- Part of a three-position lock in a breaker's racking drive. It guides two steel rods and the 5 mm ball between them.
- Datum: the release rod's axis, and the front face of the bulkhead that carries the block. Sizes in mm.
- Both rods are 5.94 thick and slide front to back; the position rod lies 10.2 above. Their grooves are 4.4 in diameter, and the ball must stand 6 in front of the bulkhead.
- A clip on the release rod rests 17 in front of the bulkhead, and must be stopped after 5 of travel.
- M4 screws come through the bulkhead, 9.5 to each side and 7.5 below the datum.
- Room: bay 33 wide; a bush flange begins 16 above, a crank shaft 20 below.
- Finger and spring forces of about 10 N; greased.
- The ball goes in before the position rod. 3,000 a year.

Between the rods there are 10.2 − 5.94 = 4.26 mm, too little for a 5 mm ball. It must always lie in a groove of one rod, and so it holds the release rod in until the position rod's next groove arrives. The block only has to keep rods and ball in line.

- **Material.** Brass runs well against steel rods and drills cleanly. The block is sawn from flat bar, so only holes remain to be made.
- **Thickness, 12 mm.** It puts the front face where the clip must stop, and the ball in the middle.
- **Rod bores.** Two of 6.1 mm, reamed.
- **Ball bore.** It is 5.1 mm wide and runs from the top down to the release rod. The ball is dropped in there, and the position rod then shuts it in. This bore is drilled first, so that the reamers clear its burrs.
- **Outline, 28 × 28 mm.** It takes both M4 threads and stays 0.5 mm below the bush flange.

The part in CadQuery (millimetres):

```python
"""Detent block. Guides both rods and the ball between them; y = 0 is the ball's bore, and z = 0 lies 63.5 below the release rod's axis."""

import cadquery as cq

SIDES = (-1, 1)
RELEASE_Z = 63.5
RELEASE_D = 6
BALL_D = 5
POSITION_Z = RELEASE_Z + 10.2
DETENT_T, DETENT_BLOCK, DETENT_SCREWS = 12, (-14, 14, 51, 79), [(s * 9.5, 56) for s in SIDES]

x0, x1, z0, z1 = DETENT_BLOCK

part = (
    cq.Workplane("XZ")
    .moveTo(x0, z0)
    .rect(x1 - x0, z1 - z0, centered=False)
    .pushPoints([(0, RELEASE_Z), (0, POSITION_Z)])
    .circle((RELEASE_D + 0.1) / 2)
    .pushPoints(DETENT_SCREWS)
    .circle(4 / 2)
    .extrude(DETENT_T / 2, both=True)
)

ball_bore = (
    cq.Workplane("XY", origin=(0, 0, RELEASE_Z))
    .circle((BALL_D + 0.1) / 2)
    .extrude(z1 - RELEASE_Z)
)

result = part.cut(ball_bore)
```
